Halfway up a delivery robot, this part joins the lower and upper frames and supports the goods compartment. All positions are in mm from the robot's axis, y forward.

It lies on four lower uprights, tapped M5, at (±135, -82) and (±70, 88). Four upper uprights, also tapped M5, stand on it at (±160, ±42). The compartment's flat floor lies directly on top, over x = ±142 and y = -89 to 160, so nothing may stick up there. It is fixed by M4 screws at (±105, -50) and (±105, 110). Shell brackets take M4 at x = ±174 and ±189, y = 0.

Looms rise at (0, 180), (50, 178) and (165, -70) through grommets for 28 holes. A vertical plate passes at y = -92, and the outer shell limits the radius to 207. Payload is 10 kg, and low weight is wanted. 2,000 a year.

The compartment floor covers the heads of the lower upright screws, and that shapes this plate. The four holes are countersunk for M5, 11.3 mm across and 2.9 mm deep, which leaves 3.1 mm of a 6 mm plate beneath.

That thickness also gives the M4 screws a full thread without nuts, which nobody could hold under a fitted compartment, and it suits the grommets. In 5052 aluminium it stays light. An opening of 150 x 110 mm in the middle takes out another 0.26 kg, and the compartment floor bridges it.

The outline is a disc of 204 mm radius, 3 mm inside the shell limit, cut straight at y = -91 to pass the vertical plate with 1 mm to spare. The upper uprights are screwed from below through 5.5 mm holes.

It is laser cut, then tapped and countersunk in a jig, and anodised.

The model, in CadQuery:

```python
"""Shelf."""

import math

import cadquery as cq

CLEAR = {3: 3.4, 4: 4.5, 5: 5.5, 6: 6.6}  # ISO 273 medium
PLATE_T = 6
GROMMET_HOLE = 28
PROFILE = 20
SHELF_R = 204
SHELF_GROMMETS = [(0, 180), (50, 178), (165, -70)]  # trunk, camera, safety edge
DRIVE_Y = -92
DRIVE_W = 290
LOWER_UPRIGHTS = [(x * s, y) for x, y in (((DRIVE_W - PROFILE) / 2, DRIVE_Y + PROFILE / 2), (70, 88)) for s in (1, -1)]
UPPER_UPRIGHTS = [(x, y) for x in (160, -160) for y in (42, -42)]
BAY_SCREWS = [(x, y) for x in (105, -105) for y in (-50, 110)]
SIDE_BRACKET_X = (174, 189)
SIDES = (1, -1)
SIDE_BRACKET_SCREWS = [(s * x, 0) for s in SIDES for x in SIDE_BRACKET_X]
SHELF_TAPS = BAY_SCREWS + SIDE_BRACKET_SCREWS
TAP_HOLE = 4

SHELF_SINK = 11.3  # ISO 10642 M5, under the liner

edge_y = DRIVE_Y + 1
edge_x = math.sqrt(SHELF_R**2 - edge_y**2)

window = (
    cq.Workplane("XY")
    .center(0, 5)
    .rect(150, 110)
    .extrude(PLATE_T)
    .edges("|Z")
    .fillet(20)
)

result = (
    cq.Workplane("XY")
    .moveTo(-edge_x, edge_y)
    .lineTo(edge_x, edge_y)
    .threePointArc((0, SHELF_R), (-edge_x, edge_y))
    .close()
    .extrude(PLATE_T)
    .cut(window)
    .faces(">Z")
    .workplane(origin=(0, 0, 0))
    .pushPoints(UPPER_UPRIGHTS)
    .hole(CLEAR[5])
    .pushPoints(SHELF_GROMMETS)
    .hole(GROMMET_HOLE)
    .pushPoints(SHELF_TAPS)
    .hole(TAP_HOLE)
    .pushPoints(LOWER_UPRIGHTS)
    .cskHole(CLEAR[5], SHELF_SINK, 90)
)
```
